Inside the flat, earthed steel box of a pump cable's controller plug, two of these carry the moulded contact block, one near each end, and each takes 50 N of the 100 N needed to plug in or pull out. The block's flat back has an M2.5 screw through its middle; from that screw's axis the box's fixed wall lies 14 mm to one side and the removable cover 14 mm to the other, both of 1.5 mm steel, and the cover's M3 screw enters 15 mm behind the block's back. At one end, a 120 V motor pin 2.5 mm thick stands 7 mm from the M2.5 axis and the end wall 6.5 mm away on the other side, there is 29 mm of depth, 1,500 V AC is applied in test, and 4,000 are needed a year for cleanroom air at 0 to 60 C.

The block has to be tied to the fixed wall, and the cover needs something to screw into, so one channel does both. It is laser-cut from 3 mm DC01 steel, bent twice and tapped, then welded to the fixed wall and nickel-plated with it. It measures 28 mm over the legs, which fills the space between wall and cover.

The 3 mm thickness gives six turns of M3 thread in the leg and over six of M2.5 in the web, so no nuts are needed. The cover is held only by its screws into the brackets, so the welded leg has to carry all 50 N. The middle of its thickness lies 12.5 mm from the M2.5 axis, and the moment there is 50 x 12.5 = 625 N mm. The full section is 7 x 3² / 6 = 10.5 mm³, so the stress is about 60 MPa, and DC01 yields at 140 MPa or more.

The 7 mm width leaves 2.25 mm of air to the motor pin. Both holes lie on the middle of that width, so the same bracket fits either end. The legs are 22 mm long.

The model, in build123d:

```python
"""Bracket."""

from math import radians, tan
from build123d import *

FOLD_R = 1
HALF = 14
FLOOR_Y, FLOOR_T = 12, 3
BRACKET_T, BRACKET_R, BRACKET_W, BRACKET_L, COVER_SCREW_Y = 3, 2, 7, 22, 30


def rod(d, z0, z1, d1=None, mode=Mode.ADD):
    """A round step about z, tapering to d1 if that is given."""
    base = Plane.XY.offset(z0)
    add(Solid.make_cone(d / 2, d1 / 2, z1 - z0, base) if d1 else Solid.make_cylinder(d / 2, z1 - z0, base), mode=mode)


def bore(d, z0, z1, d1=None):
    rod(d, z0, z1, d1, Mode.SUBTRACT)


def folded(middle, thickness, radius=FOLD_R):
    """The section of a sheet that is bent along its middle line."""
    end, *corners = map(Vector, middle)
    with BuildSketch() as section:
        with BuildLine():
            for corner, following in zip(corners, corners[1:]):
                before, after = (corner - end).normalized(), (following - corner).normalized()
                setback = (radius + thickness / 2) * tan(radians(before.get_angle(after) / 2))
                end = TangentArc(Line(end, corner - before * setback) @ 1, corner + after * setback, tangent=before) @ 1
            Line(end, corners[-1])
        trace(line_width=thickness)
    return section.sketch


side = HALF - BRACKET_T / 2
with BuildPart() as bracket:
    with BuildSketch(Plane.YZ):
        add(folded([(BRACKET_L, -side), (BRACKET_T / 2, -side), (BRACKET_T / 2, side), (BRACKET_L, side)], BRACKET_T, BRACKET_R))
    extrude(amount=BRACKET_W / 2, both=True)
    with Locations(Rot(X=-90)):
        bore(2.5, 0, BRACKET_T)
    with Locations((0, COVER_SCREW_Y - FLOOR_Y - FLOOR_T)):
        bore(3, -HALF, 0)

result = bracket.part
```
